A wheel that changes its diameter has telescopic spokes. This is their fixed half, 160 a year.

Distances are from the wheel's axis. The hub offers a pocket, 26.1 mm along the axle by 8.1 mm, from 16 to 24.5 mm; above that it widens to 30.3 × 12.3 mm. Two sliding rods, 4 mm thick and 15 mm apart along the axle, carry the foot. They are aluminium, hard anodised and coated with PTFE, for a friction of 0.12 at most in drilled bores. Their inner ends travel from 14.5 to 79.5 mm. A 1.5 × 18 mm pin crosses both rods 5.2 mm above those ends, and must stop the outward stroke there. The foot stops inward at 96.5 mm.

Cords pass 8.5 mm to either side of the spoke's middle. A retaining key lies against the outboard edge, 15 mm from the middle, with a 2.2 mm screw at 38 mm.

The foot carries up to 20 N, as much as 83 mm outboard of the spoke when extended. Rods must slide freely, and the sleeve mustn't rattle in the hub.

When extended, the rods are guided only between 79.5 and 96.5 mm. A load 83 mm outboard locks them there from a friction of 17 / (2 × 83) = 0.10, so the bores must be smooth. Even then the coated rods may reach 0.12, and slide freely only under loads up to 17 / (2 × 0.12) = 71 mm outboard. At 83 mm, 20 N meets 2 × 0.12 × 20 × 83 / 17 = 23.4 N of friction, and the cords that draw the foot in must pull 3.4 N more. To open, the foot must be pushed out with 20 + 23.4 = 43.4 N. Rolling it off the ground is no cure, as the rim makes all feet move together and the wheel always stands on one. So at full reach the need to slide freely is missed. The rods must reach 4 mm further in, with the cross pin left where it is: 21 mm of guide locks only from 21 / (2 × 83) = 0.127. Their inner ends then come in to 10.5 mm, and the hub's core needs holes for them. I print the sleeve in PETG, standing on its outer end, and drill both bores to 4.3 mm from both ends.

The body is 30 × 12 mm with 2.5 mm corner chamfers. It stays 2.5 mm from the cords' centre lines and leaves 3.85 mm of wall beside each bore. Its end at 96.5 mm is the inward stop.

A 2 mm slot joins the two bores inside the body. The cross pin travels in it, hidden, and meets its end at 85.45 mm, which stops the rods at 79.5 mm.

The tenon is 25.6 × 7.6 mm, 0.25 mm clear of the pocket on every side. Twelve ribs, 0.25 mm high and tapered at the foot, fill that gap. They crush where the prints come out tight, so the fit is firm without fitting by hand. A 1.8 mm pilot hole takes the key's screw.

CAD program (build123d, mm):

```python
"""Spoke sleeve. z is the distance from the wheel's axis."""

import math
from build123d import *

R_SMALL = 112.5
R_LARGE = 177.5
SLIDE = 0.3
LEAD_IN = 0.3
PILOT = {2.2: 1.8, 2.9: 2.4, 4.8: 4}
STATION_H = 16
SLEEVE_W, SLEEVE_T, SLEEVE_CORNER = 30, 12, 2.5
SLEEVE_FOOT, SLEEVE_END = 24.5, R_SMALL - STATION_H
TENON_W, TENON_T, TENON_FOOT = 25.6, 7.6, 16
CRUSH_H, CRUSH_R, CRUSH_LEAD, CRUSH_PITCH = 0.25, 1, 1.5, (7, 4)  # ribs that fill the tenon's room in the hub, and give way where the prints come out tight
WEDGE_SCREW = 38
ROD_D = 4
ROD_L = 93
ROD_PITCH = 15
ROD_TOP = -5
STOP_D = 1.5
STOP_AT = 5.2


def at_x(x):
    return Plane.YZ.offset(x)


def at_z(z):
    return Plane.XY.offset(z)


def turned(*profile):
    """A (radius, z) profile revolved about z."""
    with BuildPart() as part:
        with BuildSketch(Plane.XZ):
            Polygon(*profile, align=None)
        revolve(axis=Axis.Z)
    return part.part


def holes(plane, spots, d, depth, lead=LEAD_IN):
    """Holes with a chamfered mouth, into the plane; a negative depth goes along its normal."""
    mouth = [(d / 2 + lead, 0), (d / 2, -math.copysign(lead, depth))] if lead else [(d / 2, 0)]
    drill = turned((0, 0), *mouth, (d / 2, -depth), (0, -depth))
    add([plane * Pos(*spot) * drill for spot in spots], mode=Mode.SUBTRACT)


def block(xs, ys, zs, corner=0, mode=Mode.ADD):
    """A pad or pocket between two values of x, y and z, with its upright corners rounded."""
    with BuildSketch(at_z(zs[0])) as sketch:
        with Locations((sum(xs) / 2, sum(ys) / 2)):
            Rectangle(xs[1] - xs[0], ys[1] - ys[0])
        if corner:
            fillet(sketch.vertices(), corner)
    extrude(sketch.sketch, amount=zs[1] - zs[0], mode=mode)


ROD_SPOTS = [(-ROD_PITCH / 2, 0), (ROD_PITCH / 2, 0)]

slot_end, sunk = R_LARGE + ROD_TOP - ROD_L + STOP_AT + STOP_D / 2, CRUSH_R - CRUSH_H
crush_rib = turned((0, TENON_FOOT + LEAD_IN), (CRUSH_R / 2, TENON_FOOT + LEAD_IN), (CRUSH_R, TENON_FOOT + CRUSH_LEAD),
                   (CRUSH_R, SLEEVE_FOOT), (0, SLEEVE_FOOT))
with BuildPart() as sleeve:
    with BuildSketch(at_z(SLEEVE_FOOT)) as section:
        Rectangle(SLEEVE_W, SLEEVE_T)
        chamfer(section.vertices(), SLEEVE_CORNER)
    extrude(amount=SLEEVE_END - SLEEVE_FOOT)
    block((-TENON_W / 2, TENON_W / 2), (-TENON_T / 2, TENON_T / 2), (TENON_FOOT, SLEEVE_FOOT))
    chamfer(sleeve.edges().group_by(Axis.Z)[0] + sleeve.edges().group_by(Axis.Z)[-1], 0.5)
    with GridLocations(CRUSH_PITCH[0], TENON_T - 2 * sunk, 4, 2):
        add(crush_rib)
    with GridLocations(TENON_W - 2 * sunk, CRUSH_PITCH[1], 2, 2):
        add(crush_rib)
    holes(at_x(SLEEVE_W / 2), [(0, WEDGE_SCREW)], PILOT[2.2], (SLEEVE_W - ROD_PITCH) / 2, lead=0)
    holes(at_z(SLEEVE_END), ROD_SPOTS, ROD_D + SLIDE, SLEEVE_END)
    block((-ROD_PITCH / 2, ROD_PITCH / 2), (-1, 1), (TENON_FOOT, slot_end), mode=Mode.SUBTRACT)

result = sleeve.part
```
